What should stop a water cannon's swivel when its control fails? A fixed block on the swivel's cover, please, for two fingers on the spindle to run into. The fingers are welded on last, at angles that suit your block.

Each finger is 14 mm wide, reaches a radius of 66 and sweeps 6 to 12 mm above the cover's flat face. That face is 134 mm across, and inside a radius of 54 a hub rises from it. Six M5 bolts hold the cover, on a radius of 61.5, at ±25°, ±75° and ±125° from the side where the block goes. Bolts may be longer where you want. Their heads take an 8 mm spanner from the side.

The drive can push with 100 N m. Outdoors, wet. We use 200 a year, two per robot.

The cover's own bolts can hold the block, so no new holes are needed: it sits on the pair at ±25°, with longer bolts.

It is an arc from radius 55 to 68, 1 mm clear of the hub and wide enough for the finger's whole overlap. At 12 mm high it meets the finger's full thickness. It spans 110°, which leaves 20°, or 21 mm, to the next bolts for a spanner.

A finger strikes the inner edge with 100 / 0.055 = 1.8 kN. Even if one M5 bolt took all of it, its shear would be 1,820 / 14.2 = 128 MPa, which a stainless bolt bears.

The outline is flat, so it is laser-cut from 6061 plate and drilled 5.5 mm in a jig. It is powder-coated against the weather.

The part in OpenSCAD (millimetres):

```openscad
// Stop block. Two of the swivel cover's bolts hold it.
// The swivel's axis is z; the block's top is at z = 0, the cover's flat face at z = -12, and the block's middle lies toward -x.

$fn = 192;

eps = 0.01;
swivel_bolts = [for (a = [55 : 50 : 305]) 61.5 * [cos(a), sin(a)]];
stop_t = 12;
stop_half = 55;

// Plain through holes, from z = 0 down, at spots [x, y].
module holes(spots, diameter, depth) {
    for (spot = spots)
        translate([spot[0], spot[1], -depth - eps])
            cylinder(d = diameter, h = depth + 2 * eps);
}

difference() {
    rotate([0, 0, 180 - stop_half])
        rotate_extrude(angle = 2 * stop_half)
            translate([110 / 2, -stop_t])
                square([(136 - 110) / 2, stop_t]);
    holes([swivel_bolts[2], swivel_bolts[3]], 5.5, stop_t);
}
```
